Across the front frame of a three-wheeler, this member carries the steering's head tube, 64 mm across and 212 to 312 mm above the floor, between two side plates whose inner faces lie 216 mm either side of it. From the head tube's axis, it also holds 20 mm upright posts 18 mm behind and 55 to each side, and 16 ahead and 195 to each side, while another 20 mm steel post stands against its front with its axis 50 ahead and 185 to the right. The head tube brings 500 N·m of pitching moment and 750 N of weight, a rear post takes 3 kN sideways at height 322, and 200 are needed a year for outdoor use.

A pitching moment at the middle of a crosswise member is torsion, 250 N·m toward each side plate, so I want a closed section. Rectangular tube in S355, 80 × 50 × 2.5 mm, gives 250,000/(2 × 77.5 × 47.5 × 2.5) = 14 MPa between the holes. It is simply sawn to 432 mm.

The 80 mm width puts the front wall 50 − 10 = 40 mm ahead of the axis, where the front post needs it. It also leaves about 8 mm of wall beside the 64.2 mm opening for the head tube. Counting only the two standing walls there, the weight bends them with 750 × 432/4 = 81 N·m, or 39 MPa.

The four post holes are 20.3 mm and go through top and bottom. Each post is then held at two heights, and the stop's 3 kN becomes a couple across the beam instead of bending one thin wall.

Once the head tube, the posts and the side plates are welded on all round, the beam is shut, and without a vent the hot gas inside blows through the last weld. So a 4 mm hole is drilled through the bottom wall before welding, midway between front and rear and 120 mm to the right of the head tube's axis, where it also drains. Inside, 75/2 − 32 = 5.5 mm stays open before and behind the head tube, so one hole vents both halves. The torsion peaks at about 4 × 14 = 56 MPa at its edge, which S355 bears easily.

CAD program (OpenSCAD, mm):

```openscad
// Cross beam. Local x runs across the vehicle from the beam's left end, local y forward and z up from the middle of its section; the head tube's axis is at x = 216, y = 0.
// STEER_X, STOP_AT and SPRING_POST_AT are places on the vehicle: x rearward from the front axle, y to the right.

$fn = 96;

eps = 1;
VENT_D = 4;  // vent of a tube that is welded shut
SIDES = [-1, 1];

function polar(radius, degrees, centre = [0, 0]) = centre + radius * [cos(degrees), sin(degrees)];

// the whole front unit turns on a kingpin ahead of its axle, which gives 60 of trail
STEER_X = -60;
STEER_RANGE = 35;
SIDE_IN = 216;
BEAM_W = 80;
BEAM_H = 50;
BEAM_WALL = 2.5;
HEAD_D = 64;
CRANK_HALF = 25;
// the crank meets the bare posts, so no load steers past the lock; they bear 140 N m at 160 MPa
POST_D = 20;
STOP_R = 58;
STOP_ANGLE = STEER_RANGE + asin((CRANK_HALF + POST_D / 2) / STOP_R);
SPRING_POST_AT = [STEER_X - 16, 195];
STOP_AT = polar(STOP_R, STOP_ANGLE, [STEER_X, 0]);

module rounded_rectangle(w, h, r) {
    offset(r = r) offset(delta = -r) square([w, h], center = true);
}

module box_section(w, h, wall) {
    difference() {
        rounded_rectangle(w, h, 1.5 * wall);
        rounded_rectangle(w - 2 * wall, h - 2 * wall, 0.5 * wall);
    }
}

// A sawn rectangular tube along x.
module box_tube(w, h, wall, length) {
    rotate([90, 0, 90])
        linear_extrude(length)
            box_section(w, h, wall);
}

module beam_holes() {
    for (side = SIDES, at = [STOP_AT, SPRING_POST_AT])
        translate([SIDE_IN + side * at[1], STEER_X - at[0], 0])
            cylinder(d = POST_D + 0.3, h = BEAM_H + 2 * eps, center = true);
}

// through the bottom wall, between the posts; it also drains the beam
module beam_vent() {
    translate([SIDE_IN + 120, 0, -BEAM_H / 2 - eps])
        cylinder(d = VENT_D, h = BEAM_WALL + 2 * eps);
}

difference() {
    box_tube(BEAM_W, BEAM_H, BEAM_WALL, 2 * SIDE_IN);
    beam_holes();
    beam_vent();
    translate([SIDE_IN, 0, -BEAM_H])
        cylinder(d = HEAD_D + 0.2, h = 2 * BEAM_H);
}
```
